A servo gearbox turns the deck of a rack-carrying robot through a slewing ring, and the gear on its shaft is to be designed, 300 a year. The ring has 126 hardened outer teeth of module 2.5 and 20 degrees, its axis is 185 mm from the shaft's, and its teeth stand from 2 to 24 mm above the shaft's shoulder; the shaft is 16 mm in diameter and 22.5 mm long above that shoulder, with an M5 thread in its end and a 5 mm key that stands 2 mm proud over a straight length of 15 mm. The deck needs 150 N m in service and 300 N m at peak, in both directions, in grease and behind a bellows.

The centre distance settles the count: 2 x 185 / 2.5 - 126 = 22 teeth, with a pitch diameter of 55 mm. They are thinned by 0.1 mm for backlash.

The gear is 23 mm wide, 0.5 mm more than the shaft is long, so a washer under the end screw clamps it on to the shoulder. It overlaps the ring's teeth by 21 mm. The peak puts 300 / 0.1575 = 1.9 kN on the teeth, about 110 MPa at the root of one. The keyway is loaded more: 52 N m on the 15 x 2 mm flank gives 218 MPa, which C45 still bears.

Each pinion tooth meshes 5.7 times as often as a ring tooth, and the ring is hard. The teeth are therefore induction hardened to 50 HRC after hobbing, while the bore and its broached keyway stay soft. One end of the bore has a small lead-in.

The part in CadQuery (millimetres):

```python
"""Turn pinion."""

import math
import cadquery as cq

MODULE = 2.5
PINION_TEETH = 22
BACKLASH = 0.1
TURN_PLANET = (70, 60, 19, 75, 20, 22, 16, 44.5)
PINION_W = 23
LEAD_IN = 0.5


def teeth(count):
    """Involute spur teeth of 20 degrees, one of them on +x."""
    pitch, angle = MODULE * count / 2, math.radians(20)
    base, tip, root = pitch * math.cos(angle), pitch + MODULE, pitch - 1.25 * MODULE
    start = max(base, root + 0.3 * MODULE)

    def half(r):
        a = math.acos(base / r)
        return (math.pi * MODULE / 2 - BACKLASH) / (2 * pitch) + math.tan(angle) - angle - math.tan(a) + a

    flank = [(r, half(r)) for r in (start, (start + tip) / 2, tip)]
    foot = (root, min(flank[0][1] + 0.3 * MODULE / root, 0.95 * math.pi / count))
    fillet = (root + 0.3 * (start - root), flank[0][1] + 0.095 * MODULE / root)

    def at(k, r, a, way=1):
        turn = 2 * math.pi * k / count + way * a
        return r * math.cos(turn), r * math.sin(turn)

    outline = cq.Workplane("XY").moveTo(*at(0, *foot, -1))
    for k in range(count):
        outline = (
            outline
            .threePointArc(at(k, *fillet, -1), at(k, *flank[0], -1))
            .threePointArc(at(k, *flank[1], -1), at(k, *flank[2], -1))
            .threePointArc(at(k, tip, 0), at(k, *flank[2]))
            .threePointArc(at(k, *flank[1]), at(k, *flank[0]))
            .threePointArc(at(k, *fillet), at(k, *foot))
            .threePointArc(at(k, root, math.pi / count), at(k + 1, *foot, -1))
        )
    return outline.close()


KEYWAY = (5, 2.3)  # DIN 6885, for shafts of 12 to 17
count = PINION_TEETH
width = PINION_W
bore = TURN_PLANET[6]

keyway = cq.Workplane("XY").box(bore / 2 + KEYWAY[1], KEYWAY[0], width, centered=(False, True, False))

result = (
    teeth(count)
    .extrude(width)
    .faces(">Z")
    .workplane(origin=(0, 0, width))
    .cskHole(bore, bore + 2 * LEAD_IN, 90)
    .cut(keyway)
)
```
